The angle of a plough blade is locked by a spring-loaded pin, which the user lifts by a knob. Design the housing that guides the pin on the turning plate. 200 are needed a year.

Datum: the plate's top face, up positive.
- The plate is steel, 8 mm thick, with a 20.2 mm hole. It slides on a fixed deck, 5 mm thick, directly below.
- The pin is 13.8 mm across from −16 to +13 mm. Above that it has an 8 mm stem to +57 mm, with the knob on top.
- Lifted by 9 mm, the pin clears the deck. It must go no higher.
- The spring is 11 mm outside, sits round the stem on the pin's shoulder and is 26 mm long when the pin is down.
- The knob, 32 mm across, comes to rest on the housing at +45 mm.
- Side load on the pin's nose: 5.8 kN.
- Wet snow, ice and salt.

Pin, spring and stem are three diameters on one axis, so the housing is a turned sleeve with a stepped bore, all cut from one end.

The lowest bore is 14 mm and guides the pin over 20.5 mm of its length. At 22 mm it steps in to 12 mm. The pin's shoulder rests at 13 mm, so it meets that step after exactly 9 mm. The 12 mm bore holds the spring up to 39 mm, where a 6 mm roof takes its thrust; the stem passes through an 8.5 mm hole.

A 20 mm spigot fits the plate's hole and ends 0.5 mm above its underside, so it can't scrape on the deck. The side load reaches the plate there. The deck's middle lies 3 mm below the spigot's end, so the load also tilts the pin in its 20.5 mm of bore. 5.8 kN on 13.8 × 20.5 mm is 20.5 MPa on average; 13.25 mm off the middle of that length, it peaks at the mouth at 20.5 × (1 + 6 × 13.25 / 20.5) = 100 MPa, under half of S235's yield strength of 235 MPa.

Above the plate the body is 24 mm across. Its shoulder seats on the top face and is welded round, for which S235 suits. Salt would rust it bare, so it is painted together with the plate; the bore is plugged meanwhile, as paint would use up the pin's 0.2 mm of play, and then greased. The top, at 45 mm, is the knob's rest.

The part in FreeCAD (millimetres):

```python
"""Lock sleeve. z = 0 on the swivel's top."""

import FreeCAD as App
import Part
from FreeCAD import Vector

HEAVY = 8
LEAD = 0.5  # lead-in chamfer
SWIVEL_T = HEAVY
LOCK_D = 14
LOCK_STEM_HOLE = 8.5
LOCK_SLEEVE_D = 24
LOCK_SPIGOT_D = 20
LOCK_SLEEVE_H = 45
LOCK_SHOULDER = 13
LOCK_LIFT = 9
LOCK_SPRING_L = 26
LOCK_SPRING_BORE = 12


def turned(*profile):
    """The half section through (diameter, z), revolved about z."""
    points = [Vector(d / 2, 0, z) for d, z in profile]
    section = Part.Face(Part.makePolygon(points + points[:1]))
    return section.revolve(Vector(0, 0, 0), Vector(0, 0, 1), 360)


low, step, seat = 0.5 - SWIVEL_T, LOCK_SHOULDER + LOCK_LIFT, LOCK_SHOULDER + LOCK_SPRING_L
sleeve = turned((LOCK_D, low), (LOCK_SPIGOT_D - 2 * LEAD, low), (LOCK_SPIGOT_D, low + LEAD), (LOCK_SPIGOT_D, 0), (LOCK_SLEEVE_D, 0), (LOCK_SLEEVE_D, LOCK_SLEEVE_H - 1),
                (LOCK_SLEEVE_D - 2, LOCK_SLEEVE_H), (LOCK_STEM_HOLE, LOCK_SLEEVE_H), (LOCK_STEM_HOLE, seat), (LOCK_SPRING_BORE, seat), (LOCK_SPRING_BORE, step), (LOCK_D, step))

result = sleeve
Part.show(result)
```
